Please design the sealing ring that closes a gland onto round cables of 10 to 15 mm; 17 mm would be welcome. It sits in a plastic pocket and is changed together with it.

Measure from the pocket's ledge, positive towards the open end. The pocket is 21.0 mm across at the ledge and 21.3 mm at 10 mm, where it ends. From 1.5 mm upward its wall is 18 separate fingers, which a cap bends inward by up to 4.8 mm at their tips. Water at 5 bar comes through the gaps between them and must not pass behind the ring. The ledge has a bore of 17.8 mm and, against the pocket's wall, a groove 0.98 mm wide and 2.3 mm deep. Hot wash water and foam reach the ring, at -30 to +80 °C. We make 30,000 glands a year, with one ring in each.

Silicone stays soft over the whole temperature range, and a plain ring suits a compression mould parted at its end faces.

The wall is 2.05 mm thick, from a 17.2 mm bore to a 21.3 mm outside. Since rubber keeps its volume, the outside must shrink to √(10² + 21.3² − 17.2²) ≈ 16.1 mm to touch a 10 mm cable. That is 2.6 mm a side, well inside the fingers' 4.8 mm, and the rest is squeeze. The ring is 10 mm long, to the fingers' ends.

A foot 1.2 mm wide goes into the 0.98 mm groove and is squeezed by 18%, which stops water passing behind. It is only 1.5 mm long, so the displaced rubber has room below it. Its two lower edges are rounded to find the groove.

The pocket's 0.3 mm grip at the ledge closes the bore there to about 16.9 mm, so a full 17 mm cable will rub on its way in.

The model, in build123d:

```python
"""Cable seal."""

from build123d import *

SEAL_D, SEAL_BORE, SEAL_L = 21.3, 17.2, 10
FOOT_W, FOOT_L = 1.2, 1.5  # the pocket's groove squeezes the foot by a fifth and holds it against water pressure
GROOVE_R = 0.3


def corner(sketch, r, z):
    return sketch.vertices().sort_by_distance((r, z, 0))[0]


bore, outside = SEAL_BORE / 2, SEAL_D / 2
toe = [(outside - FOOT_W, -FOOT_L), (outside, -FOOT_L)]
with BuildPart() as seal:
    with BuildSketch(Plane.XZ) as section:
        Polygon(*toe, (outside, SEAL_L), (bore, SEAL_L), (bore, 0), (outside - FOOT_W, 0), align=None)
        fillet([corner(section, *p) for p in toe], GROOVE_R)
    revolve(axis=Axis.Z)

result = seal.part
```
